- Joins a track wheel to the sleeve on the inner side of its bearing, in a pool robot. It must carry torque, keep the wheel square and come out again for service.
- Datum: the flat in the wheel's dished face, 27 across; depths run inward.
- Wheel bore: hexagon, 15.0 across flats at depth 0, tapering 0.6 degrees a side, to depth 40.5.
- Sleeve: the same taper continues from depth 41 (14.15 across flats) to 57. In its middle stands a post, 8.4 across at its end and 8.7 at its foot, flush with the sleeve's mouth, with a 3.5 cored hole.
- The wheel's outermost edges stand 8 proud of the flat; nothing may stick out past them.
- Torque: 5.4 N m when the drive stalls.
- Wet, chlorinated, sandy. 180,000 a year.

At 180,000 a year in wet sand, this is a moulding in acetal, which takes up little water and needs no coating.

A hexagon shank fills both bores with 0.15 mm of play across flats. It is 56.5 mm long and follows their taper, so it slides in easily and closes up only at the end. Across the joint it is a hollow section, about 14 mm outside and 9 inside: 5.4 N m gives roughly 12 MPa in shear.

A 4.2 mm screw into the sleeve's post holds it. Its head sits on a 2.5 mm floor inside the pin, at depth 38.5 to 41. The inner bore, 9 mm and widening, clears the post. The outer bore lets a driver reach the screw through a star-shaped socket.

The domed head is 23 mm across, bears on the wheel's flat and stands 5 mm high, 3 mm below the wheel's outermost edges.

The model, in CadQuery:

```python
"""Axle pin, its head up. z counts outward from the robot's middle: the wheel's flat, depth 0, lies at z = 198.5, and depths run down from there."""

import math
import cadquery as cq

WALL = 2.5
CORE_DRAFT = 0.6  # on pins, journals and seats
CLEAR_D = 4.8
WHEEL_X = 206.5
WHEEL_FLOOR = 8
PIN_AF = 14
PIN_BORE = 9
PIN_HEAD_D, PIN_TIP_X = 23, 142
BRUSH_HALF = 155
ROLLER_X = BRUSH_HALF + WALL


def slope(degrees):
    return math.tan(math.radians(degrees))


def polar(r, degrees):
    return r * math.cos(math.radians(degrees)), r * math.sin(math.radians(degrees))


def turned(points):
    """A profile (r, z) revolved about z."""
    return cq.Workplane("XZ").polyline(points).close().revolve(360, (0, 0, 0), (0, 1, 0))


def pin_shank(x0, x1):
    """An axle pin's hexagon, which narrows toward its tip."""
    d0, d1 = [(PIN_AF + 2 * (x - ROLLER_X) * slope(CORE_DRAFT)) / math.cos(math.pi / 6) for x in (x0, x1)]
    return (
        cq.Workplane("XY", origin=(0, 0, x0))
        .polygon(6, d0)
        .workplane(offset=x1 - x0)
        .polygon(6, d1)
        .loft(ruled=True)
    )


seat = WHEEL_X - WHEEL_FLOOR

# domed head
head = (
    turned([(0, seat), (PIN_HEAD_D / 2, seat), (PIN_HEAD_D / 2 - 0.2, seat + 2.6), (7.2, seat + 5), (0, seat + 5)])
    .edges(cq.selectors.RadiusNthSelector(1))
    .fillet(2)
    .edges(">Z")
    .fillet(5)
)

# hexagon shank, which carries the torque and keeps the wheel square; its screw sits on a floor inside it
shank = pin_shank(PIN_TIP_X, seat).faces("<Z").edges().chamfer(0.5)
bore_bottom, bore_top = PIN_TIP_X - 1, seat + 7
screw_floor = ROLLER_X + WALL
bore = turned([
    (0, bore_bottom),
    (PIN_BORE / 2 + (ROLLER_X - bore_bottom) * slope(CORE_DRAFT), bore_bottom),
    (PIN_BORE / 2, ROLLER_X),
    (CLEAR_D / 2, ROLLER_X),
    (CLEAR_D / 2, screw_floor),
    (PIN_BORE / 2, screw_floor),
    (PIN_BORE / 2 + (bore_top - screw_floor) * slope(0.5), bore_top),
    (0, bore_top),
])

# star socket, through which a driver reaches the screw
corners = [cq.Vector(*polar(6.8 if k % 2 == 0 else 4.9, 30 * k), 0) for k in range(12)]
star = cq.Wire.makePolygon(corners, close=True)
star = star.fillet2D(0.7, star.Vertices())
socket = cq.Solid.makeLoft(
    [
        star.offset2D(0.2)[0].moved(cq.Location(cq.Vector(0, 0, seat + 7))),
        star.offset2D(0.2 - 7 * slope(0.5))[0].moved(cq.Location(cq.Vector(0, 0, seat))),
    ],
    True,
)

result = head.union(shank).cut(bore).cut(cq.Workplane(obj=socket))
```
